- Main member of a robot's forearm, between elbow and wrist. Distances run from the elbow's axis.
- Elbow end: welded to a barrel 147 mm across and 101.6 mm long, lying crosswise on that axis.
- Wrist end: welded to a collar 132 mm across, whose face is at 378 mm.
- Inside: a motor enters from the collar, 77 mm across at first, then 67 mm, as far back as 294 mm. Two cable plugs stand behind it to 254 mm and must be reached by hand.
- Cables pass one side wall through 25 mm grommets at 125 and 190 mm.
- Two cover halves, one on each side wall, are held by M4 screws at 252 mm, 22 mm above and below the centreline.
- Load: 205 N m bending at the elbow, 67 N m twist.
- Outdoors; water must drain.
- 100 a year.

The motor settles the size. Square tube of 88.9 mm with 3.175 mm walls is 82.6 mm inside and clears the 77 mm case by 2.8 mm a side. A 76.2 mm tube would not let it in. Strength follows easily: 205 N m over 30 cm³ is 7 MPa.

I use 6061-T6, sawn to length. The elbow end is coped to 147.1 mm, so it fits round the barrel with little gap to weld. The square's corners are 126 mm apart and lie within the collar's face.

A 64 × 56 mm window in each side wall, centred at 294 mm, lets fingers reach the plugs. The side walls lie about the neutral axis in vertical bending, so little strength is lost. The windows' corners have a 16 mm radius.

The M4 holes are countersunk for flush rivet nuts, as the wall is too thin to tap well. A 5 mm hole drains the underside near the collar.

CAD program (build123d, mm):

```python
"""Forearm tube. x runs from the elbow's axis toward the wrist, y up, and z across, along the elbow's axis: the side walls face z."""

import math
from dataclasses import dataclass
from build123d import *

def sin(degrees):
    return math.sin(math.radians(degrees))


def cos(degrees):
    return math.cos(math.radians(degrees))


def corners(x, y):
    return [(a, b) for a in (-x, x) for b in (-y, y)]


RIVET_NUT_HOLE = {4: 6, 6: 9}
RIVET_NUT_SINK = {4: 8, 6: 11}
GROMMET_HOLE = 25
TUBE_WALL = 2
TUBE_R = 4
VENT_HOLE = 6
TIE_ANGLE = 40
BRAKE_PILOT = 2


@dataclass(frozen=True)
class Joint:
    """One size of rotary joint. The reducer's flange seats on z = 0, its output looks up, and the motor hangs below."""
    name: str
    size: int
    ratio: int
    flange_d: float
    flange_t: float
    flange_bolts: tuple  # circle, count, thread
    body_d: float
    body_depth: float
    out_d: float
    out_z: float
    out_bolts: tuple
    shaft_d: float
    bore: float
    in_d: float
    in_z: float
    in_bolts: tuple
    stator_d: float
    stack: float
    winding: float
    rim: float
    gap_d: float
    rotor_bore: float
    hub_length: float
    bearing: tuple  # bore, outside, width
    brake_d: float
    brake_length: float
    brake_bore: float
    brake_bolts: tuple
    key: tuple  # width, length
    seat_t: float
    neck_d: float
    case_d: float
    cap: str
    cap_d: float
    cap_bore: float
    tie_r: float
    tie_thread: int
    lead_d: float

    @property
    def rotor_z(self):
        return self.in_z - self.hub_length + 0.5

    @property
    def in_grip(self):
        return min(self.hub_length, 31)

    @property
    def stack_z(self):
        return self.rotor_z + 2

    @property
    def floor_z(self):
        return self.stack_z - self.winding - 4

    @property
    def back_z(self):
        return self.floor_z - 11

    @property
    def brake_z(self):
        return self.back_z + BRAKE_PILOT

    @property
    def key_z(self):
        return self.brake_z - 5 - self.key[1] / 2

    @property
    def tail_z(self):
        return self.brake_z - self.brake_length

    @property
    def end_z(self):
        return self.tail_z - 32

    @property
    def lead_hole(self):
        return self.lead_d + 0.5

    @property
    def ties(self):
        return corners(self.tie_r * cos(TIE_ANGLE), self.tie_r * sin(TIE_ANGLE))


ELBOW = Joint("Elbow", 32, 160, flange_d=147, flange_t=11, flange_bolts=(132, 12, 5), body_d=115, body_depth=32.5, out_d=97, out_z=25, out_bolts=(72, 12, 5),
              shaft_d=44, bore=36, in_d=54, in_z=-39.5, in_bolts=(45, 6, 4), stator_d=85, stack=23, winding=5.5, rim=1.5, gap_d=63, rotor_bore=51, hub_length=31,
              bearing=(12, 24, 6), brake_d=58, brake_length=32, brake_bore=10, brake_bolts=(49, 3, 4), key=(3, 12),
              seat_t=6, neck_d=121, case_d=93, cap="Elbow cap", cap_d=93, cap_bore=87, tie_r=36, tie_thread=4, lead_d=4)
WRIST = Joint("Wrist", 25, 160, flange_d=115, flange_t=9, flange_bolts=(102, 12, 4), body_d=90, body_depth=27.5, out_d=76, out_z=21, out_bolts=(57, 12, 4),
              shaft_d=35, bore=29, in_d=42, in_z=-33.5, in_bolts=(35.5, 6, 3), stator_d=70, stack=10, winding=5, rim=1, gap_d=51, rotor_bore=40, hub_length=16,
              bearing=(10, 22, 6), brake_d=46, brake_length=28, brake_bore=8, brake_bolts=(39, 3, 3), key=(2, 8),
              seat_t=5, neck_d=94, case_d=77, cap="Wrist cap", cap_d=67, cap_bore=62, tie_r=25.5, tie_thread=3, lead_d=3)
ALLOY_WALL = 3.175
COPE_PLAY = 0.1
FOREARM_W = 88.9
FOREARM_LENGTH = 440
COLLAR_LENGTH = 36
COLLAR_X = FOREARM_LENGTH - WRIST.out_z - WRIST.seat_t
FOREARM_X = (math.sqrt((ELBOW.flange_d / 2) ** 2 - (FOREARM_W / 2 - ALLOY_WALL) ** 2), COLLAR_X - COLLAR_LENGTH)
FOREARM_GROMMET_X, SHROUD_SCREWS = (125, 190), [(252, -22), (252, 22)]
PLUG_WINDOW, PLUG_WINDOW_R, PLUG_WINDOW_X, FOREARM_DRAIN_X = (64, 56), 16, 294, FOREARM_X[1] - 10  # under the shrouds, over the roll joint's plugs
UP = (Align.CENTER, Align.CENTER, Align.MIN)
DOWN = (Align.CENTER, Align.CENTER, Align.MAX)
CUT = Mode.SUBTRACT


def level(z):
    return Plane.XY.offset(z)


def disc(d, z0, z1, mode=Mode.ADD, at=((0, 0),)):
    """A round step or bore between two heights."""
    with Locations(*[(x, y, min(z0, z1)) for x, y in at]):
        Cylinder(d / 2, abs(z1 - z0), align=UP, mode=mode)


def drill(face, points, d, depth):
    """Holes that go in from a plane."""
    with Locations(*[face.location * Pos(*p) for p in points]):
        Cylinder(d / 2, depth, align=DOWN, mode=CUT)


def sunk_holes(face, points, thread, depth):
    """For rivet nuts whose heads lie flush with the face."""
    with Locations(*[face.location * Pos(*p) for p in points]):
        Cylinder(RIVET_NUT_HOLE[thread] / 2, depth, align=DOWN, mode=CUT)
        sunk_head(thread, CUT)


def sunk_head(thread, mode=Mode.ADD):
    hole, head = RIVET_NUT_HOLE[thread] / 2, RIVET_NUT_SINK[thread] / 2
    Cone(hole, head, head - hole, align=DOWN, mode=mode)


def box_tube(w, h, x0, x1, wall=TUBE_WALL, r=TUBE_R):
    """A length of rectangular tube along x."""
    with BuildSketch(Plane.YZ.offset(x0), mode=Mode.PRIVATE) as section:
        if r:
            RectangleRounded(w, h, r)
            RectangleRounded(w - 2 * wall, h - 2 * wall, r - wall, mode=CUT)
        else:
            Rectangle(w, h)
            Rectangle(w - 2 * wall, h - 2 * wall, mode=CUT)
    extrude(section.sketch, x1 - x0)


with BuildPart() as tube:
    box_tube(FOREARM_W, FOREARM_W, *FOREARM_X, wall=ALLOY_WALL, r=0)
    disc(ELBOW.flange_d + COPE_PLAY, -FOREARM_W, FOREARM_W, CUT)  # coped to the barrel
    disc(GROMMET_HOLE, -FOREARM_W, 0, CUT, [(x, 0) for x in FOREARM_GROMMET_X])
    for face in (level(FOREARM_W / 2), -level(-FOREARM_W / 2)):
        sunk_holes(face, SHROUD_SCREWS, 4, ALLOY_WALL)
    with BuildSketch():
        with Locations((PLUG_WINDOW_X, 0)):
            RectangleRounded(*PLUG_WINDOW, PLUG_WINDOW_R)
    extrude(amount=FOREARM_W, both=True, mode=CUT)
    drill(Plane.XZ.offset(FOREARM_W / 2), [(FOREARM_DRAIN_X, 0)], VENT_HOLE - 1, ALLOY_WALL)

result = tube.part
```
